For grip on floors, grass and gravel, and as the only springing of a 6 kg rover without suspension, each wheel needs a tyre; 12,000 are made a year. The axle runs 40 mm above the ground. The rim has two seats 43 mm in diameter, 14 to 16.5 mm from its middle, with flanges of 51 outside them, out to 18.5, and ribs of 46 inside. The next axle is 86 mm away, a deck lies 42 above the axle, and walls stand 27 inboard and 26 outboard of the middle. One tyre may carry 29 N, and it scrubs sideways in every turn; a foam ring will fill the hollow, and the beads will be glued into their seats.

Soft but tough against scrubbing means natural rubber, compression moulded. The axle's height sets the diameter at 80, which leaves 6 mm to the next tyre and only 2 under the deck. A width of 42 leaves 6 and 5 mm to the walls.

The carcass is 2.4 mm thick, so it yields over small stones, and the foam ring keeps it from collapsing. Its crown is gently curved, on a radius of 62.

Blocks 1.4 mm high repeat ten times round it: two in the centre, and two lugs on each shoulder that bite when the rover turns. Lower bars, half as high, lie in the centre.

The beads reach down to 43, into the rim's seats, and are stretched over its flanges. A hollow tyre like this would lock on a fixed core, so the core is loose and lifts out with it.

CAD program (CadQuery, mm):

```python
"""Tyre. z runs along the axle, from the tyre's middle."""

import math
import cadquery as cq

TYRE_R, TYRE_HALF, TREAD_DEPTH = 40, 21, 1.4
TYRE_WALL = 2.4
CROWN_R, SHOULDER_R = 62, 7.5
BEAD_R, BEAD_IN, BEAD_OUT = 21.5, 14, 16.5
TREAD_REPEATS = 10
BIG_BLOCK = [(5, 0), (10, 5.2), (9.8, 9), (9, 12.5), (4.9, 11.9), (4.9, 3.5)]
BIG_BAR = [(5.5, 5.8), (5.5, 11.5), (4.9, 11.5), (3.3, 8.4)]
SMALL_BLOCK = [(5, 14.3), (7, 16.2), (8.2, 15), (11.3, 18.1), (9.8, 19.3), (8.2, 17.7), (6.4, 19.4), (7.6, 20.7), (5, 22.3), (2, 17.2)]
SMALL_BAR = [(4.4, 19.2), (5, 21.6), (2.3, 21.3)]
NOTCHED_LUG = [(10.6, 12.7), (12.3, 9.4), (23, 9.4), (23, 16), (16.8, 16), (16.8, 12.6), (14, 12.6), (14, 16), (12.3, 16)]
ROUND_LUG = [(11.8, 4.7), (11.8, 0.2), (13.2, -2), (16, -3.3), (23, -3.3), (23, 4), (15, 3.8)]
LUG_POCKET = [(16.6, -1.7), (19.2, -1.7), (19.2, 2.2), (16.6, 2.2)]
RIM_R = 25.5
RIM_HALF = 18.5


def both_sides(half):
    """Corners on the +x side, and their mirror images."""
    return [*half, *((-x, y) for x, y in reversed(half))]


BETWEEN_BLOCKS = -1.5  # degrees about the axle


def arc_middle(start, tangent, end):
    """Middle of the arc that leaves start along the tangent and runs to end."""
    middle = cq.Edge.makeTangentArc(cq.Vector(*start), cq.Vector(*tangent), cq.Vector(*end)).positionAt(0.5)
    return middle.x, middle.y


def tyre_ring(inset, corners):
    """The carcass's outside (inset 0) or inside, closed through the corners at the bead, and revolved."""
    crown, shoulder = CROWN_R - inset, SHOULDER_R - inset
    crown_centre, w = TYRE_R - TREAD_DEPTH - CROWN_R, TYRE_HALF - SHOULDER_R
    lean = math.asin(w / (CROWN_R - SHOULDER_R))
    r = crown_centre + (CROWN_R - SHOULDER_R) * math.cos(lean)
    half_way = (lean + math.pi / 2) / 2

    crown_x, crown_y = crown_centre + crown * math.cos(lean), crown * math.sin(lean)
    bend_x, bend_y = r + shoulder * math.cos(half_way), w + shoulder * math.sin(half_way)
    end_y = w + shoulder
    x, y = corners[0]
    wall_x, wall_y = arc_middle((r, end_y), (-1, 0), (x, y))
    return (
        cq.Workplane("XZ")
        .moveTo(x, -y)
        .threePointArc((wall_x, -wall_y), (r, -end_y))
        .threePointArc((bend_x, -bend_y), (crown_x, -crown_y))
        .threePointArc((crown_centre + crown, 0), (crown_x, crown_y))
        .threePointArc((bend_x, bend_y), (r, end_y))
        .threePointArc((wall_x, wall_y), (x, y))
        .polyline([*corners[1:], *((cx, -cy) for cx, cy in reversed(corners[1:]))], includeCurrent=True)
        .close()
        .revolve(360, (0, 0, 0), (0, 1, 0))
        .rotate((0, 0, 0), (0, 0, 1), BETWEEN_BLOCKS)
    )


def tyre_room(to_r):
    """The hollow in the tyre, carried inward to that radius."""
    neck = RIM_R + TYRE_WALL
    return tyre_ring(TYRE_WALL, [(neck, RIM_HALF - 0.3), (neck, BEAD_IN + 1), (neck - 1, BEAD_IN), (to_r, BEAD_IN)])


def tread_band(height):
    """The length of ring out of which the blocks of that height are cut."""
    crown = CROWN_R + height
    top, edge = TYRE_R - TREAD_DEPTH + height, 16.5
    r = top - crown + math.sqrt(crown ** 2 - edge ** 2)
    x, y = 33.6, TYRE_HALF - 0.3
    side_x, side_y = arc_middle((r, edge), (-edge, r - top + crown), (x, y))
    return (
        cq.Workplane("XZ")
        .moveTo(x, -y)
        .threePointArc((side_x, -side_y), (r, -edge))
        .threePointArc((top, 0), (r, edge))
        .threePointArc((side_x, side_y), (x, y))
        .lineTo(32, TYRE_HALF - 0.8)
        .lineTo(32, 0.8 - TYRE_HALF)
        .close()
        .revolve(70, (0, 0, 0), (0, 1, 0))
        .rotate((0, 0, 0), (0, 0, 1), -20)
    )


def tread_block(band, corners, about, pocket=None):
    """A block of the tread, square to the tyre at the distance along it that about gives."""
    block = cq.Workplane("YZ").workplane(offset=30).polyline([(along - about, across) for across, along in corners]).close()
    if pocket:
        block = block.polyline([(along - about, across) for across, along in pocket]).close()
    return block.extrude(12).rotate((0, 0, 0), (0, 0, 1), math.degrees(about / TYRE_R)).intersect(band)


def tyre_skin():
    """The tyre as a solid, before it is hollowed."""
    full, low = tread_band(TREAD_DEPTH), tread_band(TREAD_DEPTH / 2)
    blocks = [tread_block(full, both_sides(BIG_BLOCK), 6), tread_block(low, both_sides(BIG_BAR), 6),
              tread_block(full, both_sides(SMALL_BLOCK), 18), tread_block(low, both_sides(SMALL_BAR), 18)]
    for side in (-1, 1):
        flip = lambda corners: [(side * across, along) for across, along in corners]
        blocks += [tread_block(full, flip(NOTCHED_LUG), 12.7), tread_block(full, flip(ROUND_LUG), 0.3, flip(LUG_POCKET))]
    tread = cq.Workplane().newObject(
        [block.rotate((0, 0, 0), (0, 0, 1), 360 / TREAD_REPEATS * k).val() for k in range(TREAD_REPEATS) for block in blocks]
    )
    skin = tyre_ring(0, [(RIM_R + 0.1, RIM_HALF), (RIM_R + 0.1, BEAD_OUT), (BEAD_R, BEAD_OUT)])
    return skin.union(tread)


result = tyre_skin().cut(tyre_room(BEAD_R - 1))
```
